Half of a two-piece fitting that joins a drone's landing leg to its skid; 800 of this half a year.

- Datum: where the leg's axis meets the skid's. y runs along the skid, z up but tilted 17 degrees from plumb by the leg's splay, x across both. This half lies on the -x side, and its partner closes on it from +x.
- Skid: aluminium tube, 25 mm outside, running through.
- Leg: carbon tube, 25 mm outside, 23 mm inside. It leans 3 degrees from z towards -y and ends 17.3 mm from the datum.
- Both tubes are drilled along x for M4 bolts: the skid at the datum, the leg 38 mm up its axis.
- A foam sleeve starts on the skid 29.6 mm from the datum.
- Hard landing: 200 N down the leg. Cold mornings, mud, chemicals.

A fitting split along the plane of both tubes needs no side cores, because nothing is undercut when the mould opens square to the joint. That makes a simple two-part mould, and PA6-GF30 is tough and stiff enough for knocks. Left straight, the three flat ends, two on the skid and one on the leg, would drag about 15 mm through the mould, so each has 0.5 degree of draft, drawing in 0.13 mm away from the joint. The step inside, on which the leg stands, would drag too, being 1 mm wide and about 12 mm deep. It also has 0.5 degree, falling 0.1 mm towards the joint, which still leaves the leg standing on plastic.

The wall is about 3 mm round each tube. The half reaches 26 mm each way along the skid, just short of the foam, and 55 mm up the leg, which gives about 38 mm of grip on it.

Under the leg's end the bore narrows from 25 to 23 mm. The tube's 1 mm wall stands on that step, so a landing presses on plastic instead of tearing the bolt through thin carbon.

The joint face stops 0.3 mm short of the middle plane. With its partner that leaves 0.6 mm, so the bolts squeeze the tubes before the halves touch. Flat round seats give the M4 bolts a square bearing on the curved outside.

The part in build123d (millimetres):

```python
"""Right tee half."""

import math
from build123d import *

def sin(angle):
    return math.sin(math.radians(angle))


def cos(angle):
    return math.cos(math.radians(angle))


CLEAR = {3: 3.4, 4: 4.5, 5: 5.5}  # clearance holes
KEEL_Z = 520
LEG_D, LEG_L = 25, 472
LEG_SPLAY, LEG_SWING = 17.5, 10  # from upright; toward nose or tail, seen from above
LEG_RAKE = math.degrees(math.asin(sin(LEG_SPLAY) * sin(LEG_SWING)))  # against the skid
MOUNT_FLOOR = 35
FOAM_D = 40
SKID_Z = FOAM_D / 2
LEG_SPAN = (KEEL_Z - SKID_Z) / cos(LEG_SPLAY)  # down to the skid's axis
FOOT_WALL, FOOT_HALF, FOOT_TOP, FOOT_BOLT, FOOT_GRIP = 3, 26, 55, 38, 33
FOOT_GAP = 0.6  # between the tee's halves
FOOT_DRAFT = 0.5  # on the flat ends and the leg's step, which lie along the mould's pull
FOOT_FLOOR = LEG_SPAN - MOUNT_FLOOR - LEG_L
CUT = Mode.SUBTRACT


def turned(outside, inside=None, axis=Axis.Z):
    """The solid between two half sections, each of (along the axis, diameter); solid right through without the second."""
    inside = inside or [(outside[0][0], 0), (outside[-1][0], 0)]
    across = Vector(0, 0, 1) if abs(axis.direction.Z) < 0.9 else Vector(1, 0, 0)
    section = Plane(axis.position, x_dir=axis.direction, z_dir=axis.direction.cross(across))
    with BuildPart() as body:
        with BuildSketch(section):
            with BuildLine():
                Polyline(list(dict.fromkeys((a, d / 2) for a, d in [*outside, *reversed(inside)])), close=True)
            make_face()
        revolve(axis=axis)
    return body.part


FOOT_BRANCH = Axis((0, 0, 0), (0, -sin(LEG_RAKE), cos(LEG_RAKE)))
FOOT_BOLTS = [Vector(0, 0, 0), FOOT_BRANCH.direction * FOOT_BOLT]
FOOT_D = LEG_D + 2 * FOOT_WALL


def drafted(way, along):
    """A plane across a direction, so far along it, that draws in away from the joint."""
    return Plane(way * along, z_dir=way * cos(FOOT_DRAFT) + Vector(sin(FOOT_DRAFT), 0, 0))


def leg_room():
    """The step under the leg falls towards the joint; its highest part, farthest from the joint, is at FOOT_FLOOR."""
    with BuildPart() as room:
        add(turned([(0, LEG_D), (FOOT_TOP, LEG_D)], axis=FOOT_BRANCH))
        split(bisect_by=drafted(-FOOT_BRANCH.direction, LEG_D / 2 * sin(FOOT_DRAFT) - FOOT_FLOOR), keep=Keep.BOTTOM)
    return room.part


def make_left_tee_half():
    """Two halves are bolted together round a leg and its skid."""
    with BuildPart() as half:
        add(turned([(-FOOT_HALF, FOOT_D + 0.4), (FOOT_HALF, FOOT_D + 0.4)], axis=Axis.Y))
        add(turned([(0, FOOT_D), (FOOT_TOP, FOOT_D)], axis=FOOT_BRANCH))
        for p in FOOT_BOLTS:  # flat seats for head and nut
            add(turned([(0, 11), (FOOT_GRIP / 2, 9)], axis=Axis(p, (1, 0, 0))))
        add(turned([(-FOOT_HALF, LEG_D), (FOOT_HALF, LEG_D)], axis=Axis.Y), mode=CUT)
        add(turned([(0, LEG_D - 2), (FOOT_TOP, LEG_D - 2)], axis=FOOT_BRANCH), mode=CUT)
        add(leg_room(), mode=CUT)
        with Locations(*(Pos(p) * Rot(0, 90, 0) for p in FOOT_BOLTS)):
            Cylinder(CLEAR[4] / 2, 2 * FOOT_D, mode=CUT)
        split(bisect_by=Plane.YZ.offset(FOOT_GAP / 2))
        for way, end in ((Vector(0, 1, 0), FOOT_HALF), (Vector(0, -1, 0), FOOT_HALF), (FOOT_BRANCH.direction, FOOT_TOP)):  # the flat ends
            split(bisect_by=drafted(way, end), keep=Keep.BOTTOM)
    return half.part


with BuildPart() as half:
    add(make_left_tee_half())
    mirror(about=Plane.YZ, mode=Mode.REPLACE)

result = half.part
```
